Two keys line up a dividing head with the slots of a milling table each time it is bolted down. This is one of them; 1,200 are needed a year.
- Table: slot 16 mm wide.
- Base of the head: a groove 16 mm wide and 5 mm deep, measured up from the table face, its edges there chamfered 0.5 mm, with a tapped M6 hole, 12 mm of thread, on its centreline.
- The two holes are 115 mm apart.
- Nothing may stand out below the key into the slot.
- Load: if the table bolts are slack, a side cut puts up to 2.3 kN across one key.
- Coolant and chips; the head is lifted on and off often.

One block has to fit two slots of the same width, so the key is a plain bar of C45, milled to 15.98 mm. That leaves 0.02 mm in a 16 mm slot: close enough to align, loose enough to drop in.

It is 10 mm high, half in the base and half in the table. The upright corners are chamfered 1 mm, which leaves 20 of its 22 mm length bearing. They help it find the slot only when the head is slid on from the slot's end. Lowered from above, a key with square edges would meet the slot with only 0.02 mm to spare, so the two long edges of the counterbored face are chamfered 0.5 mm: the key still enters when it is 0.5 mm off centre. With that chamfer in the table and the groove's own in the base, 4.5 mm of height bears in each. The worst side load gives 2,300 / (20 × 4.5) = 25.6 MPa, which is low for this steel.

An M6 cap screw holds it. The counterbore is 11 mm across and 6.5 deep, so the 6 mm head sits 0.5 below the face, with 3.5 mm of steel under it. Black oxide slows rust.

The part in CadQuery (millimetres):

```python
"""Table key, drawn upside down: z runs from the floor of the base's groove down to the counterbored face in the table slot."""

import cadquery as cq

TENON_L = 22
TENON_W = 16
TENON_H = 10
TENON_SUNK = 6.5
TENON_FIT, TENON_HOLE, TENON_SINK = TENON_W - 0.02, 6.6, 11

key = (
    cq.Workplane("XY")
    .box(TENON_L, TENON_FIT, TENON_H, centered=(True, True, False))
    .edges("|Z")
    .chamfer(1)
    .faces(">Z")
    .edges("|X")
    .chamfer(0.5)  # leads the key into the table slot from above
    .faces(">Z")
    .workplane(origin=(0, 0, TENON_H))
    .cboreHole(TENON_HOLE, TENON_SINK, TENON_SUNK)
)

result = key
```
